A palletizing robot needs a hollow link, 672 mm long, between its elbow housing and the reducer that rolls its wrist. At the elbow end it locates on a 149.84 mm ring standing 5.8 mm out of the housing, round which an O-ring must seal, and meets twelve M12 threads on a 226 mm circle. At the other end the reducer has a 170 mm body reaching 15 mm into the link, a 210 mm flange and twelve M8 threads on a 192 mm circle, open towards the elbow. A 50 mm shaft turns on the axis, and the reducer's grease must stay out of the link. Bending at the elbow face is 3.2 kN m at rest and up to 9.5 kN m at the elbow drive's peak. Hose holders with two M6 screws, 54 mm apart, sit on top. Yearly need: 3,000.

Every kilogram here loads elbow and shoulder, so the link is a sand-cast tube in aluminium A356. It is about 138 mm outside and 116 mm inside near the elbow, a section modulus of 129 cm³. The drive's peak leaves some 7.7 kN m there, or 60 MPa; at rest it is 20 MPa.

The elbow end widens to a 252 mm flange, 22 mm thick under the heads of the M12 screws. Its 150 mm pilot lies under a recess for the O-ring.

The reducer's threads face the elbow, so a 214 mm collar takes M8 screws from behind. Just inside it, a cast wall with a 64 mm hole and a 72 mm seat holds a lip seal on the shaft. This keeps the reducer's grease in a small room, with a filling port and an outlet opposite.

Three faced pads on top, 76 mm above the axis, offer places for hose holders. The through bore supports the core at both ends.

The mould's joint lies level with the axis, so backs of the flange and the collar that stood square to the axis would have no draft to leave the mould. Both backs lean by 1.5°, up and down from the joint. That takes some 3 mm by the top and bottom of each rim, so they have 5 mm more metal at the joint, to keep 2 mm there; with the rounding at their feet, this adds some 0.28 kg. Screw heads can't bear on a leaning face as cast, so a flat seat is cut round each hole, 20 mm wide for M12 and 15 mm for M8, down to a thickness of 22 mm and 43 mm. The link's other end stands in a spindle's way there, so a back spot-facing cutter, put through the hole from the end face, cuts each seat.

The part in CadQuery (millimetres):

```python
"""Forearm. x runs along its axis and counts from the elbow's axis: the elbow face is at 288, the face
for the wrist's roll reducer (J4) at 960. +z is up."""

import math
import cadquery as cq

STOCK, DRAFT, LEAD_IN = 4, 1.5, 0.5
CLEARANCE = {6: 6.6, 8: 9, 12: 13.5}
COUNTERBORE = {8: 15, 12: 20}
PITCH = {6: 1, 8: 1.25}
NIPPLE_THREAD = 8
GROOVE_DEPTH = 2.3
GROOVE_WIDTH = 4.2
J4_BODY_D = 170
CASE_X = (190, 288)
FOREARM_PILOT, FOREARM_FLANGE = 150, 22
J4_FACE_X = 1012
FOREARM_END = J4_FACE_X - 52
FOREARM_COLLAR_X = 917
FOREARM_PROFILE = [(118, CASE_X[1] + FOREARM_FLANGE + 1), (99, CASE_X[1] + FOREARM_FLANGE + 1, 12), (96, 362, 10), (73, 392, 30),
                   (69, 520, 200), (67, 880, 40), (83, FOREARM_COLLAR_X - 1, 10), (100, FOREARM_COLLAR_X - 1)]  # both ends lie within the rims
FOREARM_RIMS, BACK_STOCK = (252, 214), 5  # flange and collar; the stock on their backs at the mould's joint, from which they lean
TUBE_WALL_X, TUBE_HOLE = 928, 64  # the wall that keeps the J4 reducer's grease out of the forearm
FOREARM_ROOM = [(64, 318, 10), (76, 335, 10), (76, 352, 10), (60, 385, 30), (58, 520, 200), (56, 885, 40),
                (64, 908, 6), (TUBE_HOLE / 2, 914), (TUBE_HOLE / 2, TUBE_WALL_X), (74, TUBE_WALL_X, 4)]
J4_NIPPLE_AT = (936, 0, 106)
FOREARM_PADS, FOREARM_PAD_Z = (583, 705, 860), 76
FOREARM_PAD = cq.Sketch().rect(36, 76).vertices().fillet(6).reset()
TUBE_SEAL_D, TUBE_SEAL_WIDTH = 72, 8
CLAMP_BOLTS = ((0, -27), (0, 27))


def spun(profile):
    """The solid of a profile (radius, x[, corner radius]) about the forearm's axis; its first corner is sharp."""
    drawn = cq.Workplane(cq.Plane((0, 0, 0), (0, 0, -1), (0, -1, 0))).moveTo(*profile[0])
    for before, corner, after in zip(profile, profile[1:], profile[2:] + profile[:1]):
        if len(corner) == 2:
            drawn = drawn.lineTo(*corner)
            continue
        p, r = cq.Vector(*corner[:2]), corner[2]
        a = (cq.Vector(*before[:2]) - p).normalized()
        b = (cq.Vector(*after[:2]) - p).normalized()
        half = a.getAngle(b) / 2
        start, end = p + a * (r / math.tan(half)), p + b * (r / math.tan(half))
        middle = p + (a + b).normalized() * (r / math.sin(half) - r)
        drawn = drawn.lineTo(start.x, start.y).threePointArc((middle.x, middle.y), (end.x, end.y))
    return drawn.close().revolve(360, (0, 0, 0), (0, 1, 0))


def bored(x, way, d, depth):
    """A round seat with a lead-in, below a face at x that looks along +x (way 1) or -x (way -1)."""
    floor = x - way * depth
    return spun([(0, x), (d / 2 + LEAD_IN, x), (d / 2, x - way * LEAD_IN), (d / 2, floor), (0, floor)])


def tapped(thread, depth):
    """A blind thread of that depth, down from the origin; it is drilled three pitches further."""
    core, deep = (thread - PITCH[thread]) / 2, depth + 3 * PITCH[thread]
    return (
        cq.Workplane("XZ")
        .polyline([(0, -deep - core * math.tan(math.radians(20))), (core, -deep), (core, -depth),
                   (thread / 2, -depth), (thread / 2, 0), (0, 0)])
        .close()
        .revolve(360, (0, 0, 0), (0, 1, 0))
    )


def leaning(x, way, d, height):
    """A disc drawn from x to a height at the mould's joint, level with the axis; its back leans up and down from there."""
    joint, edge = x + way * height, x + way * (height - d * math.tan(math.radians(DRAFT)))
    room = (
        cq.Workplane("XZ")
        .polyline([(x, -d), (edge, -d), (joint, 0), (edge, d), (x, d)])
        .close()
        .extrude(d, both=True)
    )
    disc = cq.Workplane(cq.Plane((x, 0, 0), (0, 0, -1), (way, 0, 0))).circle(d / 2).extrude(height + 5)
    return disc.intersect(room)


# skin
rear, front = CASE_X[1], FOREARM_END
forearm = spun([(0, rear + 10), (118, rear + 10), *FOREARM_PROFILE, (100, front - 30), (0, front - 30)])
for x in FOREARM_PADS:
    pad = cq.Workplane(origin=(x, 0, 40)).placeSketch(FOREARM_PAD).extrude(FOREARM_PAD_Z - 40 + STOCK, taper=DRAFT)
    foot = cq.selectors.BoxSelector((x - 20, -40, 50), (x + 20, 40, FOREARM_PAD_Z + 2), boundingbox=True)
    forearm = forearm.union(pad).edges(foot).fillet(8)
forearm = (
    forearm
    .union(leaning(rear, 1, FOREARM_RIMS[0], FOREARM_FLANGE + BACK_STOCK))
    .union(leaning(front, -1, FOREARM_RIMS[1], front - FOREARM_COLLAR_X + BACK_STOCK))
)

# room
forearm = forearm.cut(spun([(0, rear - 30), (FOREARM_ROOM[0][0], rear - 30), *FOREARM_ROOM,
                            (FOREARM_ROOM[-1][0], front + 20), (0, front + 20)]))

# centring ring seat, under the recess of an O-ring, which the mating flange squeezes
recess = cq.Workplane("YZ", origin=(rear, 0, 0)).circle(FOREARM_PILOT / 2 + GROOVE_WIDTH).extrude(GROOVE_DEPTH)
forearm = forearm.cut(recess).cut(bored(rear + GROOVE_DEPTH, -1, FOREARM_PILOT, 6 - GROOVE_DEPTH))

# J4 reducer pilot and tube seal seat
forearm = forearm.cut(bored(front, 1, J4_BODY_D, 17))
forearm = forearm.cut(bored(TUBE_WALL_X, 1, TUBE_SEAL_D, TUBE_SEAL_WIDTH + 1))

# both patterns are measured from behind, where a back spot-facing cutter makes a flat seat for each screw head
forearm = (
    forearm
    .copyWorkplane(cq.Workplane("YZ", origin=(rear + FOREARM_FLANGE + BACK_STOCK + 1, 0, 0)))
    .polarArray(226 / 2, 15, 360, 12)
    .cboreHole(CLEARANCE[12], COUNTERBORE[12], BACK_STOCK + 1, FOREARM_FLANGE + 2 + BACK_STOCK + 1)
)
forearm = (
    forearm
    .copyWorkplane(cq.Workplane("ZY", origin=(FOREARM_COLLAR_X - BACK_STOCK - 1, 0, 0)))
    .polarArray(192 / 2, 15, 360, 12)
    .cboreHole(CLEARANCE[8], COUNTERBORE[8], BACK_STOCK + 1, 46 + BACK_STOCK + 1)
)

# grease ports: seat, thread and way, above and below
grease_port = (
    tapped(NIPPLE_THREAD, 8)
    .union(cq.Workplane("XY").circle(18 / 2).extrude(6))
    .union(cq.Workplane("XY").circle(CLEARANCE[6] / 2).extrude(-34))
    .translate(J4_NIPPLE_AT)
)
forearm = forearm.cut(grease_port).cut(grease_port.mirror("XY"))

# equipment pads and their threads
for x in FOREARM_PADS:
    forearm = forearm.cut(cq.Workplane(origin=(x, 0, FOREARM_PAD_Z)).rect(40, 80).extrude(STOCK + 1))
    for u, v in CLAMP_BOLTS:
        forearm = forearm.cut(tapped(6, 12).translate((x + u, v, FOREARM_PAD_Z)))

result = forearm
```
